- Wanted: a big boot that keeps a 140 g toy robot standing; the same boot serves both feet.
- Datum: the floor, and the leg's axis through the boot.
- Shin: a foot 17.8 mm wide and 22.4 mm long, centred on the axis, its underside 27.5 mm up.
- Two hooks hang from that foot, each 11 mm long front to back, with outer faces 6.2 mm either side of the axis. Their barbs stand out another 0.75 mm; the barbs' upper faces are 17.15 mm up and the tips 14.5 mm.
- The other boot's axis is 50 mm away, and the boots must not touch.
- The figure's centre of mass can move about 15 mm forward of the axis with an arm held out.
- Falls from a table, and a 90 N pull on the boot.
- 200,000 a year, light and cheap.

The boot is 40 mm wide, which leaves 10 mm between the pair, and about 55 mm long. The toe cap carries the figure to 31 mm ahead of the axis, about twice what the outstretched arm asks. The heel reaches 23 mm back.

It is a shell of blue ABS with 1.5 mm walls, open at the sole. One core hollows it from below and meets the cavity in the socket's floor, so the opening for the hooks needs no slide.

The socket is 18.1 × 22.7 mm, 0.15 mm clear of the shin all round, and about 10 mm deep, so that it takes sideways knocks. Below it a 1.5 mm floor has an opening 12.6 mm wide. The barbs catch 0.65 mm under each edge, with 0.25 mm of vertical play. A pull of 90 N presses on the edges with 90 / (2 × 11 × 0.65) = 6 MPa.

The ribs on the instep run out along the pull, so they leave the mould freely.

The part in build123d (millimetres):

```python
"""Boot."""

import math
from build123d import *

FRONT, SIDE, PLAN = Plane.XZ, Plane.YZ, Plane.XY


def both(half, foot=0):
    """A symmetric outline from its one half, top to bottom; foot bows the bottom edge."""
    bows = [foot] + [p[2] if len(p) > 2 else 0 for p in half[:0:-1]]
    return half + [(-p[0], p[1], bow) for p, bow in zip(half[::-1], bows)]


def rect(u0, u1, v0, v1):
    return [(u0, v0), (u1, v0), (u1, v1), (u0, v1)]


def pairs(*outlines):
    """Each outline and its mirror image."""
    return [[(side * p[0], *p[1:]) for p in points] for points in outlines for side in (1, -1)]


DRAFT, RELIEF_DRAFT = 1, 0.7
TAPER, RELIEF_TAPER = math.tan(math.radians(DRAFT)), math.tan(math.radians(RELIEF_DRAFT))
WALL = 1.5
LINE_DEEP = 0.3
RELIEF = 0.5
SHIN_FOOT, SHIN_HALF, SHIN_DEPTH, FOOT_DRAFT = 27.5, 8.9, 11.2, 0.2
SOCKET_FLOOR = 17.4
HOOK_Z = SOCKET_FLOOR - 0.25
BOOT = [(0, both([(16, 20, 3.3), (19.6, 12), (20, -8), (16, -17.5)], 4)), (15, both([(15.5, 19.3, 3), (18.8, 11.5), (19.2, -7), (15.8, -15.5)], 4)),
        (28, both([(14.2, 17.5, 2.5), (16.8, 10.5), (17.1, -4), (14.7, -10.3)], 3.8)), (37.8, both([(12.6, 15.3, 2), (14.3, 9.5), (14.6, -1), (13, -4.7)], 2.8))]
BOOT_EDGE = 0.8
TOE_CAP = [(13, 19.5, 16.3), (28.3, 11.7, 10)]  # depth, height, half width
TOE_NOSE = [(30, 9.7, 8.1), (30.9, 6.5, 5.3), (31.3, 2.5, 2)]
TOE_ROOM = [(13, 17.8, 14.6), (27.6, 10.3, 8.6), (29.2, 7, 5.4)]
TOE_RIBS = [both([(0.8, -19.5), (1.5, -20.5), (1, -27.5)]), *pairs([(7, -19.8), (9.5, -20.3), (6.2, -27.3), (4.7, -27.5)])]
TOE_STUD = [(0, [(12.5, -19.5), (14.6, -20), (11.4, -27), (9.5, -26.5)]), (2.8, [(12.5, -20), (14.2, -20.4), (11.1, -26.5), (9.5, -26.2)])]
INSTEP_RIBS = [both([(1, 19.3), (1.9, 16.2)]), *pairs([(2.3, 28.7), (4, 28.2), (4.2, 21.3), (6.8, 19.3), (2.4, 21)])]
LADDER = [[(10.7, 34.3), (12.9, 32), (13.1, 30), (10.8, 30)], [(10.8, 29.3), (13.2, 29.3), (13.5, 27.3), (10.9, 27.3)], [(10.9, 26.6), (13.6, 26.6), (13.8, 24.5), (11.1, 24.5)],
          [(11.1, 23.8), (13.9, 23.8), (14.2, 21.5), (11.2, 21.5)], [(11.3, 20.8), (14.3, 20.8), (14.6, 18.2), (11.6, 16.2)]]
INSTEP_RELIEF = 0.35  # the instep's ribs run out downward and its recesses upward, so that the cavity draws
BOOT_SIDE_PLATE = [(15.5, 18, 18.85, -4, 8), (23, 17.4, 18.55, -3, 7.8), (29, 16, 17.3, -1.5, 7.6)]
SOCKET_PLAY, SOCKET_HOLE = 0.15, (6.3, 6.6)
SOCKET_NOTCH = both([(9.4, 40), (9.2, 29.7)], -2)
WELL_HALF = (7.3, 10.5)
FLOOR_RIBS = [rect(-1.8, 1.8, 8.6, 9.4), *pairs([(3, 7), (4.6, 7), (4.6, 9.4), (3.3, 11), (2.4, 11), (3.1, 9.2)])]  # under the socket's floor, at both ends of its opening


def normals_of(points):
    """An outline's corners, and the outward normal of the edge that ends at each."""
    corners = [Vector(p[0], p[1]) for p in points]
    edges = list(zip(corners[-1:] + corners, corners))
    turn = Vector(0, 0, math.copysign(1, sum(a.cross(b).Z for a, b in edges)))
    return corners, [(b - a).normalized().cross(turn) for a, b in edges]


def grown(points, by):
    """An outline moved outward, by one size, or at each corner by a size for each of its two edges."""
    corners, normals = normals_of(points)
    by = by if isinstance(by, list) else [(by, by)] * len(points)
    moved = [c + (a + b) * ((j + k) / 2 / (1 + a.dot(b))) + (a - b) * ((j - k) / 2 / max(1 - a.dot(b), 0.5))
             for c, a, b, (j, k) in zip(corners, normals, normals[1:] + normals[:1], by)]
    return [(m.X, m.Y, *p[2:]) for m, p in zip(moved, points)]


def wire(points):
    corners, normals = normals_of(points)
    return Wire([Edge.make_three_point_arc(a, (a + b) / 2 + n * p[2], b) if len(p) > 2 and p[2] else Edge.make_line(a, b)
                 for a, b, n, p in zip(corners[-1:] + corners, corners, normals, points)])


def prism(points, start, end, plane=FRONT):
    return Solid.extrude(Face(plane.offset(start) * wire(points)), plane.z_dir * (end - start))


def hull(rows, grow=0, plane=FRONT, smooth=False):
    """A loft through rows. grow thickens or thins it square to its skin; its first row stays in its plane."""
    sections = []
    for k, (level, points) in enumerate(rows):
        (low, before), (high, after) = rows[max(k - 1, 0)], rows[min(k + 1, len(rows) - 1)]
        normals, rise = normals_of(points)[1], grow * k / (len(rows) - 1)
        slopes = [[(Vector(*q[:2]) - Vector(*p[:2])).dot(n) / (high - low) for n in edges] for p, q, *edges in zip(before, after, normals, normals[1:] + normals[:1])]
        sections.append(plane.offset(level + rise) * wire(grown(points, [[grow * math.hypot(1, s) + rise * s for s in pair] for pair in slopes])))
    return Solid.make_loft(sections, ruled=not smooth)


def drafted(points, start, end, plane=FRONT, way=-1):
    """A prism that narrows (or with way=1 widens) from start to end by the draft."""
    return hull(sorted([(start, points), (end, grown(points, way * TAPER * abs(end - start)))], key=lambda row: row[0]), plane=plane)


def block(rows, grow=0):
    """A loft upward through rectangles (z, x from, x to, y from, y to)."""
    return hull([(z, rect(*sides)) for z, *sides in rows], grow, PLAN)


def ovals(rows, grow=0, smooth=True):
    """A loft along x through half ellipses (x, depth, half height) in front of y = 0, with drafted ends."""
    sections = []
    for k, (x, depth, half) in enumerate(rows):
        along = k / (len(rows) - 1)
        arc = Edge.make_ellipse(half + 1.1 * grow, depth + 1.1 * grow, start_angle=0, end_angle=180)
        plane = Plane((x + grow * along, 0, 0), x_dir=(0, 0, 1), z_dir=(1, 1.5 * TAPER * (1 - 2 * along), 0))
        sections.append(plane * Wire([arc, Edge.make_line(arc @ 1, arc @ 0)]))
    return Solid.make_loft(sections, ruled=not smooth)


def punch(points, span, way=1, plane=FRONT):
    """A lightly drafted prism that has the outline's size halfway along its span; way=1 widens it outward."""
    change = way * RELIEF_TAPER * (span[1] - span[0]) / 2
    return hull([(span[0], grown(points, -change)), (span[1], grown(points, change))], plane=plane)


def raised(skin, outlines, span, plane=FRONT):
    """Pads whose tops lie on skin."""
    return [pad for points in outlines for pad in (punch(points, span, -1, plane) & skin).solids()]


def mirrored(solids, plane=SIDE):
    return [*solids, *(solid.mirror(plane) for solid in solids)]


def toe(rows, grow=0):
    return ovals(rows, grow, smooth=False).moved(Plane((0, 0, 0), x_dir=(0, -1, 0), z_dir=(1, 0, 0)).location)


def on_instep(skin, points, way):
    """The room of a rib (way=-1) or a recess (way=1) that is drawn from the front: it lies plumb above or below its outline on skin, and so has no undercut."""
    hits = [min((hit[0] for hit in skin.find_intersection_points(Axis((x, 0, z), (0, 1, 0)))), key=lambda p: p.Y) for x, z, *_ in points]
    low, high = min(p.Z for p in hits) - 1, max(p.Z for p in hits) + 1
    return (punch([(p.X, p.Y) for p in hits], (low, high), way, PLAN) & prism(grown(points, 0.1), 0, 25)).solid()


def boot_socket():
    """Rows of the pocket for the shin, and of the well for its hooks below."""
    pocket = rect(-SHIN_HALF - SOCKET_PLAY, SHIN_HALF + SOCKET_PLAY, -SHIN_DEPTH - SOCKET_PLAY, SHIN_DEPTH + SOCKET_PLAY)
    well = rect(-WELL_HALF[0], WELL_HALF[0], -WELL_HALF[1], WELL_HALF[1])
    return [[(SHIN_FOOT, pocket), (40, grown(pocket, 0.2))], [(SOCKET_FLOOR + WALL, well), (SHIN_FOOT + 1, grown(well, 0.2))]]


skin = hull(BOOT, plane=PLAN, smooth=True)
with BuildPart() as room:
    add([hull(BOOT, -WALL, PLAN, smooth=True), toe(TOE_ROOM)])
    for (low, foot), (high, head) in boot_socket():
        add(hull([(low - WALL, grown(foot, WALL - 0.1)), (high, grown(head, WALL))], plane=PLAN), mode=Mode.SUBTRACT)
    add(drafted(rect(-SHIN_HALF, SHIN_HALF, -16, -SHIN_DEPTH), SHIN_FOOT - WALL, 31, PLAN, way=1), mode=Mode.SUBTRACT)
with BuildPart() as boot:
    add(skin)
    chamfer(boot.faces().sort_by(Axis.Z)[-1].edges(), BOOT_EDGE)
    add(toe(TOE_CAP + TOE_NOSE))
    add(raised(toe(TOE_CAP, RELIEF), TOE_RIBS, (6, 19), PLAN))
    add(mirrored([hull(TOE_STUD, plane=PLAN), block(BOOT_SIDE_PLATE)]))
    proud, deep = (hull(BOOT, grow, PLAN, smooth=True) for grow in (INSTEP_RELIEF, -LINE_DEEP))
    add([on_instep(skin, points, -1) & proud for points in INSTEP_RIBS])
    add(mirrored([(on_instep(skin, points, 1) - deep).solid() for points in LADDER]), mode=Mode.SUBTRACT)
    add(room.part, mode=Mode.SUBTRACT)
    add(mirrored([prism(points, SOCKET_FLOOR - RELIEF, SOCKET_FLOOR + 0.3, PLAN) for points in FLOOR_RIBS], FRONT))
    pocket, well = (hull(rows, plane=PLAN) for rows in boot_socket())
    seat = prism([(-12, SHIN_FOOT + FOOT_DRAFT), (0, SHIN_FOOT), (12, SHIN_FOOT + FOOT_DRAFT), (12, 41), (-12, 41)], -12, 12, SIDE)  # follows the draft of the shin's foot
    add([pocket & seat, well], mode=Mode.SUBTRACT)
    add(prism(SOCKET_NOTCH, SHIN_DEPTH, 16), mode=Mode.SUBTRACT)
    with BuildSketch(PLAN.offset(HOOK_Z)):
        Rectangle(2 * SOCKET_HOLE[0], 2 * SOCKET_HOLE[1])
    extrude(amount=WALL + 1, mode=Mode.SUBTRACT)

result = boot.part
```
